Two cables leave a motor's terminal box side by side, and this part must press them up against fixed jaws so that a pull doesn't reach the terminals. With the box's seat and middle as datum, the cables are 12.2 mm thick at 8 mm left and 8.8 mm at 9.8 mm right, both 11.7 mm up; the jaws' crowns lie at 17.1 and 15.4 mm, and each cable should be squeezed by 1.4 mm in all. The part slides up a flat frame, in an opening, 29.1 mm wide at its narrowest, of a cover 3.5 mm thick, which two screws draw toward the frame; recesses in the cover reach 17.95 mm to each side of the middle, and their floors start 1 mm up at the frame and rise outward at 35°. It sees coolant and up to 100 °C, and 12,000 are needed a year.

The cover moves toward the frame, but the cables must be pressed upward, so the part has to be a wedge. A tongue on each side has a 35° underside that rides on the cover's ramp. Over its 2.2 mm thickness it can lift the clamp by 1.5 mm.

Glass-filled polyamide is stiff enough at 100 °C, slides on the metal and is kinder to a cable's jacket than a metal edge. It is moulded in a single straight pull, with draft of 1° on the block and 6° on the tongues' ends.

The block is 28.7 mm wide, for at least 0.2 mm of play on each side, and 2.5 mm thick, so it stays 1 mm behind the cover's outer face. Its two cradles have their floors at 6.3 and 8.0 mm. To the jaws' crowns that leaves 10.8 and 7.4 mm, each 1.4 mm less than its cable. The thinner cable gets a raised jaw.

The model, in build123d:

```python
"""Entry clamp."""

from functools import cache
from math import radians, tan
from build123d import *

ENTRY_T = 3.5
ENTRY_Z = 11.7
ENTRY_FOOT = -1.5
OPENINGS = ((-8, 13.5), (9.8, 9.9))  # power and feedback: place, diameter
CLAMP_TOP, CLAMP_BACK, CRADLE = 7.6, 1, 0.8
CABLES, CABLE_BITE = (12.2, 8.8), 1.4  # the drive's two cables, and how far jaw and clamp together sink into each
TONGUE_W = 3
TONGUE_T = 2.2
TONGUE_FOOT = 1
TONGUE_TOP = 7
RAMP = 35
UPRIGHT = (Align.CENTER, Align.CENTER, Align.MIN)


def slope(length, angle):
    return length * tan(radians(angle))


def level(z, way=1):
    """The plane at z, facing away from the frame (1) or toward it (-1)."""
    return Plane((0, 0, z), (1, 0, 0), (0, 0, way))


NOTCH_X = (OPENINGS[0][0] - OPENINGS[0][1] / 2, OPENINGS[1][0] + OPENINGS[1][1] / 2)
JAW_GAPS = [cable - CABLE_BITE for cable in CABLES]  # each is centred on its cable, at ENTRY_Z


@cache
def tongues(play):
    """A bar with a ramp for its underside: the clamp's two tongues, or with play their recesses in the cover"""
    with BuildPart() as bar:
        for z in (0, TONGUE_T + play):
            foot, top = TONGUE_FOOT + slope(z, RAMP), TONGUE_TOP + 2 * play - slope(z, 6)
            with BuildSketch(level(z)):
                with Locations((sum(NOTCH_X) / 2, (foot + top) / 2)):
                    RectangleRounded(NOTCH_X[1] - NOTCH_X[0] + 2 * (TONGUE_W + play - slope(z, 6)), top - foot, 0.8)
        loft(ruled=True)
    return bar.part


@cache
def make_entry_clamp():
    """It slides on the frame; as the screws draw the cover home, the cover's ramps drive it up into the cables. y is up from the box's seat, and z runs outward from the frame's face."""
    middle, width = sum(NOTCH_X) / 2, NOTCH_X[1] - NOTCH_X[0]
    floors = [ENTRY_Z - gap / 2 for gap in JAW_GAPS]
    with BuildPart() as clamp:
        with BuildSketch():
            with Locations((middle, (CLAMP_TOP + ENTRY_FOOT) / 2)):
                RectangleRounded(width - 0.8, CLAMP_TOP - ENTRY_FOOT, 0.6)
        extrude(amount=ENTRY_T - CLAMP_BACK, taper=1)
        with BuildSketch():  # a higher jaw for the thinner cable
            with Locations((OPENINGS[1][0], CLAMP_TOP)):
                RectangleRounded(OPENINGS[1][1] - 2.4, 2 * (floors[1] + CRADLE - CLAMP_TOP), 0.6)
        extrude(amount=ENTRY_T - CLAMP_BACK, taper=1)
        add(tongues(0))
        for (x, d), floor in zip(OPENINGS, floors):
            with Locations((x, floor + d / 2)):
                Cone(d / 2, d / 2 + 0.15, ENTRY_T, align=UPRIGHT, mode=Mode.SUBTRACT)
    return clamp.part


result = make_entry_clamp()
```
